A household robot's base has two level frame plates, and this part holds them apart. The upper plate carries the torso and arms.

- Eleven stand between the plates, whose facing sides are 151 mm apart.
- Both plates are 10 mm thick. The lower has 7.5 mm holes, the upper 6.6 mm; M6 × 20 cap screws come through both.
- Two more stand on the upper plate, screwed from below in the same way. Each carries a rubber buffer with an M6 × 10 stud, whose seat is also 151 mm above the plate.
- Worst load on one: 3 kN, push or pull, from the torso's tilting moment.
- At four places a door lies 12 mm from the axis.
- Dry indoor use; 65 a year.

Both uses need the same length and the same M6 thread, so one part serves all thirteen places. It is 20 mm drawn 6061 bar, faced to 151 mm, chamfered 0.5 mm and tapped at both ends in the lathe.

A 20 mm bar stays 2 mm clear of the door. Its end face still leaves 239 mm² round the 7.5 mm hole to bear on the plate. At the threads the section is 286 mm², so 3 kN gives about 10 MPa.

The threads are 13 mm deep. A 20 mm screw through a 10 mm plate enters 10 mm, as does the buffer's stud, so neither bottoms. The middle stays solid: a through bore would mean long drilling for no use. Both ends are alike, so the post cannot be fitted the wrong way up.

The model, in build123d:

```python
"""Post."""

import math
from types import SimpleNamespace as Sizes
from build123d import *

EZ = Vector(0, 0, 1)
PITCH = {2.5: 0.45, 3: 0.5, 4: 0.7, 5: 0.8, 6: 1, 8: 1.25}


def holes(kind, d, depth, spots, along=-EZ, bore=None, sink=None):
    """Like holes. kind: drill, tap or ream, with "blind" before it if it ends in the metal; bore: a counterbore's diameter and depth; sink: a countersink's diameter."""
    return [Sizes(kind=kind.split()[-1], blind="blind" in kind, d=d, depth=depth, at=Vector(p), along=Vector(along), bore=bore, sink=sink) for p in spots]


def pilot_drill(h):
    """Diameter and depth of the drill that goes first."""
    if h.kind == "tap":
        return round(h.d - PITCH[h.d], 2), h.depth + 2.5 * PITCH[h.d] * h.blind
    return (h.d - 0.1, h.depth + h.blind) if h.kind == "ream" else (h.d, h.depth)


CHASSIS_Z, PLATE_T, TOP_Z = 209, 10, 370  # upper faces of the two frame plates
POST_R = 10
POST_L = TOP_Z - PLATE_T - CHASSIS_Z
POST_SECTION = [(0, 0), (POST_R, 0, 0.5), (POST_R, POST_L, 0.5), (0, POST_L)]
POST_TAPS = holes("blind tap", 6, 13, [(0, 0, 0)], EZ) + holes("blind tap", 6, 13, [(0, 0, POST_L)])


def chamfered(points):
    """A half section (r, z); a third number chamfers that corner."""
    out = []
    for before, p, after in zip(points[-1:] + points, points, points[1:] + points[:1]):
        out += [tuple(p[i] + (q[i] - p[i]) * p[2] / math.dist(p[:2], q[:2]) for i in (0, 1)) for q in (before, after)] if len(p) > 2 else [p]
    return out


def half_section(points):
    with BuildSketch(Plane.XZ) as sketch:
        with BuildLine():
            Polyline(chamfered(points), close=True)
        make_face()
    return sketch.sketch


def drill(*lists):
    """Cuts listed holes into the part being built."""
    cutters = []
    for h in sum(lists, []):
        r, (core, deep) = h.d / 2, pilot_drill(h)
        mouth = [(h.bore[0] / 2, -0.5), (h.bore[0] / 2, h.bore[1]), (r, h.bore[1])] if h.bore else [(h.sink / 2, -0.5), (h.sink / 2, 0), (r, h.sink / 2 - r)] if h.sink else [(r, -0.5)]
        foot = [(r, h.depth), (core / 2, h.depth)] * (core < h.d) + [(core / 2, deep), (0, deep + 0.3 * core)] if h.blind else [(r, h.depth + 0.01), (0, h.depth + 0.01)]
        face = Face(Wire.make_polygon([(x, 0, z) for x, z in [(0, -0.5), *mouth, *foot]]))
        cutters.append(Solid.revolve(face, 360, Axis.Z).moved(Plane(h.at, z_dir=h.along).location))
    add(cutters, mode=Mode.SUBTRACT)


def turned_piece(points, *hole_lists):
    with BuildPart() as piece:
        revolve(half_section(points), Axis.Z)
        if hole_lists:
            drill(*hole_lists)
    return piece.part


result = turned_piece(POST_SECTION, POST_TAPS)
```
